A thin steel lever opens and shuts the lid of a singing bird box. It must swing freely on a steel shaft, and this part is its bearing.

Positions run along the shaft from the face of a neighbouring arm, at 0:
- The lever is 0.8 mm thick, lies from 2.30 to 3.10 mm, and has a 3.0 mm hole.
- A fixed pillar begins at 3.15 mm.
- The shaft is 2.0 mm in diameter.

What it must do:
- Turn with the lever on the shaft, by 2.5° in each performance and by up to 15° when someone lifts the shut lid.
- Keep the lever upright. A pin 14.3 mm from the shaft may wander sideways by 0.3 mm at most.
- Carry less than 3 N.
- Run dry or with a trace of oil, indoors.

Twelve are needed a year.

The lever alone would bear on only 0.8 mm of shaft. With 0.05 mm of clearance, its pin could wander 14.3 x 0.05 / 0.8 = 0.9 mm. The answer is a longer bearing that uses nearly all the space between arm and pillar.

The pipe is 3.05 mm long, from 0.05 to 3.10 mm, which leaves 0.05 mm free at each end. With its 2.05 mm bore the pin now wanders 14.3 x 0.05 / 3.05 = 0.23 mm, inside the limit.

I turn it from free-cutting brass, which runs well on a steel shaft under so light a load. A 2.95 mm spigot, 0.8 mm long, fills the lever's hole and leaves a gap for solder. Behind it the body is 3.8 mm across, so the lever seats against a square shoulder 0.4 mm wide. That shoulder sets the lever upright during soldering.

The part in build123d (millimetres):

```python
"""Lid pipe. Z runs along the shaft from the arm toward the pillar; the arm's face is at z = -1.45."""

from build123d import *

SLIP = 0.05
END_PLAY = 0.05
SEAM = 0.05
LEVER = 0.8
LINK_THICK = 1.5
PLATE = 2
CEILING = 26.5
ROOF = CEILING + PLATE
DETENT_Z = 30.8
SPRING_Z = DETENT_Z + LEVER / 2
STUD_REACH = SPRING_Z - ROOF
ROCK_SHAFT = 2
LID_LEVER_X = LINK_THICK / 2 + 0.1
LID_PIPE = (3.8, 3)
ROCKER_X = (LID_LEVER_X - LEVER / 2 - STUD_REACH, 28.6)


def edge(points):
    """A line through two points, or an arc through three."""
    return Edge.make_line(*points) if len(points) == 2 else Edge.make_three_point_arc(*points)


def outline(runs):
    face = Face(Wire([edge(run) for run in runs]))
    return face if face.normal_at().Z > 0 else -face


def polygon(points):
    return outline(list(zip(points, [*points[1:], points[0]])))


def turned(start, *steps, edge_break=0.15):
    """A stepped round about Z from start; a step is (diameter, where it ends). Ends are chamfered, and a slight step becomes a lead-in."""
    points, z = [], start
    for diameter, end in steps:
        points += [(diameter / 2, z), (diameter / 2, end)]
        z = end
    for k in range(1, len(points) - 1, 2):
        rise = points[k + 1][0] - points[k][0]
        if abs(rise) < 0.13:
            low = k if rise > 0 else k + 1
            points[low] = (points[low][0], points[low][1] - rise)
    (r0, _), (r1, _) = points[0], points[-1]
    if edge_break:
        points = [(r0 - edge_break, start), (r0, start + edge_break), *points[1:-1], (r1, z - edge_break), (r1 - edge_break, z)]
    revolve(Plane.XZ * polygon([(0, start), *points, (0, z)]), Axis.Z)


def drilled(diameter, mouth, direction, depth):
    add(Solid.make_cylinder(diameter / 2, depth, Plane(mouth, z_dir=direction)), mode=Mode.SUBTRACT)


def bored(diameter, z0, z1, centre=(0, 0)):
    drilled(diameter, (*centre, z0), (0, 0, 1), z1 - z0)


start, end = ROCKER_X[0] + LEVER + END_PLAY, LID_LEVER_X + LEVER
with BuildPart() as pipe:
    turned(start, (LID_PIPE[0], LID_LEVER_X), (LID_PIPE[1] - SEAM, end), edge_break=0.1)
    bored(ROCK_SHAFT + SLIP, start, end)

result = pipe.part
```
